This cover closes the underside of a prosthetic forearm, and the arm is held by it. Millimetres; y 0 is the hand's wrist face, y runs toward the fingers, x from the midline, z upward.

- Plate above: 76 wide, underside at z -5, from y -23 to -299. Its ribs' outer faces are at x ±36.5. Two lugs, 14 wide at x ±16, hang from its front edge to z -16.
- M3 nuts in the plate: y -35.5 and -283, z -9.5, behind faces at x ±35.3.
- Wrist end: a 68 x 40 oval at y -7. Its T key is 6 wide to y -13, then 46 wide to y -19.5. Two 11 mm bosses at x ±16, z -9 reach y -23. Ahead of the plate, the top cover meets this one at z -2.
- The cover comes off downward while the wrist stays fastened.
- Fan: 60 square, centred at y -196.5. Its intake is at z -20, its guard reaches z -23.
- Power socket: 10.2 x 5.2, at x 36, y -251, z -11.7. Switch lever: x -38, y -261, under the plate.
- Load 0.5 kg in the hand, and the arm's own 0.59 kg; inside air 46 °C.
- 10 a year.

The cover is a 292 mm trough with many local features and a warm inside, so I sinter it in PA12, which needs no tool at ten a year.

- The wall is 1.2 mm. An M3 countersink is 1.55 mm deep, so pads double the wall to 2.4 mm at the four screws.
- The T slot has 0.3 mm of play and backs up the screws against a pull along the arm. The nose is solid round it and cored at both sides.
- The bosses pass through 11.6 mm slots that are open at the top. Round holes would trap the cover until the wrist was undone.
- The fan's seat is a 61 mm pocket whose floor stands 0.5 mm off the fan, so the screws never clamp the cover against it. A 57 mm opening ducts air in from outside.
- At the midline the underside lies at z -29, 6 mm below the guard.
- The socket gets an 11.4 x 6.4 mm window, and the switch an 8 mm notch in the rim.

CAD program (build123d, mm):

```python
"""Bottom shell."""

from collections import namedtuple
from functools import cache
from build123d import *

Oval = namedtuple("Oval", "half top bottom sag corner")  # arched above and below, with round corners
NOSE = Oval(34, 20, -20, 6, 11)
BODY = Oval(38, 30, -29, 9, 5)
RING_LENGTH, NOSE_LENGTH = 7, 16
LEAD_IN = 0.5  # chamfer at the mouths of slots, notches and sockets
KEY_STEM, KEY_BAR = 6, 6.5  # the wrist's T keys along the arm
LOWER_KEY = (6, 46)
WRIST_SCREWS = [(-16, -9), (16, -9)]
WRIST_BOSS = 11  # round each wrist screw, solid from the ring back to the plate's lug: the shells lie outside the screws' clamp
FRONT = -RING_LENGTH - NOSE_LENGTH
LENGTH, END_ROUND = 276, 4
WALL = 1.2
PLAY = 0.3
FLOOR_TOP = -2
FLOOR_BOTTOM = -5
SHELL_SCREWS = (12.5, 260)
LOWER_SCREW_Z = -9.5
SHELL_PAD, SHELL_PAD_SIZE = 1.2, 9  # thickens the wall behind each countersink
M3_CLEAR = 3.4
M3_SINK = 6.5
TERMINAL_TOP = 2.5  # top of the posts that stand on the controller board
POST_L = 10
FAN_S = 60
FAN_T = 15
FAN_Y, FAN_GAP = FRONT - 173.5, 0.5  # the fan is screwed under the plate, and the shell's seat stands this far off it
FAN_SEAT = FLOOR_BOTTOM - FAN_T - FAN_GAP
FAN_OPENING, FAN_CORNER, FAN_RIM, FAN_RIM_HIGH = 57, 3, 1.5, 2.5
BOARD_T = 1.6
BOARD_Z = TERMINAL_TOP - POST_L
INLET_AT, INLET = 228, (13, 10.2, 5.2)  # XT30 power socket on the little finger's side: length, width, height
INLET_WINDOW = (11.4, 6.4)
SWITCH_AT, SWITCH_NOTCH = 238, (8, 9.5)  # main switch on the thumb's side, its lever flush in a notch of the rim: width, depth


def across(y):
    """The plane square to the arm at y, with x and z as they are; it faces the elbow."""
    return Plane.XZ.offset(-y)


def oval(o, y, inset=0):
    with BuildSketch(across(y)) as sketch:
        half, top, bottom = o.half - inset, o.top - inset, o.bottom + inset
        sag = o.sag * half / o.half
        with BuildLine():
            ThreePointArc((half, top - sag), (0, top), (-half, top - sag))
            Line((-half, top - sag), (-half, bottom + sag))
            ThreePointArc((-half, bottom + sag), (0, bottom), (half, bottom + sag))
            Line((half, bottom + sag), (half, top - sag))
        make_face()
        fillet(sketch.vertices(), o.corner - inset)
    return sketch.sketch


def block(x, y, z):
    """A box between two values on each axis."""
    x, y, z = sorted(x), sorted(y), sorted(z)
    return Solid.make_box(x[1] - x[0], y[1] - y[0], z[1] - z[0], Plane((x[0], y[0], z[0])))


WIDE = (-50, 50)
SIDES = (-1, 1)
NOSE_Y = -RING_LENGTH


@cache
def trunk(inset=0):
    """The straight part of the forearm, with its rounded elbow end."""
    with BuildPart() as body:
        extrude(oval(BODY, FRONT, inset), amount=LENGTH - inset, dir=(0, -1, 0))
        fillet(body.edges().group_by(Axis.Y)[0], END_ROUND - inset)
    return body.part


@cache
def nose(inset=0):
    """The taper from the forearm down to the wrist."""
    with BuildPart() as taper:
        loft([oval(NOSE, NOSE_Y, inset).face(), oval(BODY, FRONT, inset).face()], ruled=True)
    return taper.part


def t_section(widths, z, play=0):
    stem, bar = (w / 2 + play for w in widths)
    neck, end = NOSE_Y - KEY_STEM + play, NOSE_Y - KEY_STEM - KEY_BAR - play
    with BuildSketch(Plane.XY.offset(z)) as section:
        Polygon((-stem, NOSE_Y), (-stem, neck), (-bar, neck), (-bar, end), (bar, end), (bar, neck), (stem, neck), (stem, NOSE_Y), align=None)
    return section.sketch.face()


def t_slot(widths, z, way):
    """The slot for a T key, with its mouth at z."""
    with BuildPart() as slot:
        loft([t_section(widths, z, PLAY + LEAD_IN), *(t_section(widths, z + way * depth, PLAY) for depth in (LEAD_IN, BODY.top))], ruled=True)
    return slot.part


def saddles(width, top, y):
    """Round under each wrist screw, and straight up from there."""
    with BuildSketch(across(y)) as sketch:
        for x, z in WRIST_SCREWS:
            with Locations((x, z)):
                Circle(width / 2)
                Rectangle(width, top - z, align=(Align.CENTER, Align.MIN))
    return sketch.sketch


def shell_screws(z):
    """Frames on the heads of four shell screws, z pointing outward."""
    return [Pos(side * BODY.half, FRONT - at, z) * Rot(0, side * 90, 0) for at in SHELL_SCREWS for side in SIDES]


def shell_pads(z):
    half = SHELL_PAD_SIZE / 2
    return [block((side * (BODY.half - WALL / 2), side * (BODY.half - WALL - SHELL_PAD)), (FRONT - at - half, FRONT - at + half), (z - half, z + half))
            for at in SHELL_SCREWS for side in SIDES]


def sunk_hole(d, head, depth):
    """A countersunk hole, down from z = 0."""
    with BuildPart() as hole:
        with BuildSketch(Plane.XZ):
            Polygon((0, 5), (0, -depth), (d / 2, -depth), (d / 2, (d - head) / 2), (head / 2, 0), (head / 2, 5), align=None)
        revolve(axis=Axis.Z)
    return hole.part


@cache
def make_bottom_shell():
    """It slides on from below, over the wrist's key and bosses, and comes off again with its own four screws."""
    pocket, slot = FAN_S + 2 * FAN_GAP, WRIST_BOSS + 2 * PLAY
    seat = pocket / 2 + FAN_RIM
    with BuildPart() as shell:
        add([trunk(), nose()])
        split(bisect_by=across(NOSE_Y - PLAY), keep=Keep.TOP)
        add(trunk(WALL), mode=Mode.SUBTRACT)
        extrude(oval(BODY, FRONT, WALL), amount=PLAY, dir=(0, 1, 0), mode=Mode.SUBTRACT)  # the nose stands clear of the plate's lugs
        split(bisect_by=Plane.XY.offset(FLOOR_TOP), keep=Keep.BOTTOM)
        add(block(WIDE, (FRONT + PLAY, FRONT - LENGTH), (FLOOR_BOTTOM, FLOOR_TOP)), mode=Mode.SUBTRACT)  # the plate lies on the rim
        add(t_slot(LOWER_KEY, FLOOR_TOP, -1), mode=Mode.SUBTRACT)
        for side in SIDES:  # the nose is cored from behind, beside the key
            core = block((side * (LOWER_KEY[1] / 2 + PLAY + LEAD_IN + WALL), side * BODY.half), (NOSE_Y - PLAY - 2 * WALL, FRONT), (BODY.bottom, FLOOR_BOTTOM))
            add(nose(WALL + 0.4) & core, mode=Mode.SUBTRACT)
        with BuildSketch(across(NOSE_Y)):
            with Locations(*[(x, FLOOR_TOP) for x, _ in WRIST_SCREWS]):
                Trapezoid(slot + 2 * LEAD_IN, LEAD_IN, 45, rotation=180, align=(Align.CENTER, Align.MIN))
        extrude(amount=NOSE_LENGTH, mode=Mode.SUBTRACT)
        extrude(saddles(slot, FLOOR_TOP, NOSE_Y), amount=NOSE_LENGTH, mode=Mode.SUBTRACT)
        add(block((-seat, seat), (FAN_Y - seat, FAN_Y + seat), (-50, FAN_SEAT + FAN_RIM_HIGH)) & trunk(WALL / 2))  # fan seat, with a rim that ducts the intake
        with BuildSketch(Plane.XY.offset(FAN_SEAT)):
            with Locations((0, FAN_Y)):
                Rectangle(pocket, pocket)
        extrude(amount=FAN_T, mode=Mode.SUBTRACT)
        with BuildSketch(Plane.XY.offset(FAN_SEAT + FAN_RIM_HIGH)):
            with Locations((0, FAN_Y)):
                Rectangle(pocket + 2 * LEAD_IN, pocket + 2 * LEAD_IN)
        extrude(amount=-LEAD_IN, taper=45, mode=Mode.SUBTRACT)
        with BuildSketch(Plane.XY.offset(FAN_SEAT)):
            with Locations((0, FAN_Y)):
                RectangleRounded(FAN_OPENING, FAN_OPENING, FAN_CORNER)
        extrude(amount=-FAN_T, mode=Mode.SUBTRACT)
        add(shell_pads(LOWER_SCREW_Z))
        with Locations(*shell_screws(LOWER_SCREW_Z)):
            add(sunk_hole(M3_CLEAR, M3_SINK, WALL + SHELL_PAD + PLAY), mode=Mode.SUBTRACT)
        for side, at, z, size in ((1, INLET_AT, BOARD_Z - BOARD_T - INLET[2] / 2, INLET_WINDOW),
                                  (-1, SWITCH_AT, FLOOR_BOTTOM, (SWITCH_NOTCH[0], 2 * SWITCH_NOTCH[1]))):
            with BuildSketch(Plane.YZ.offset(side * BODY.half)):
                with Locations((FRONT - at, z)):
                    RectangleRounded(*size, 1)
            extrude(amount=2 * WALL, both=True, mode=Mode.SUBTRACT)
    return shell.part


result = make_bottom_shell()
```
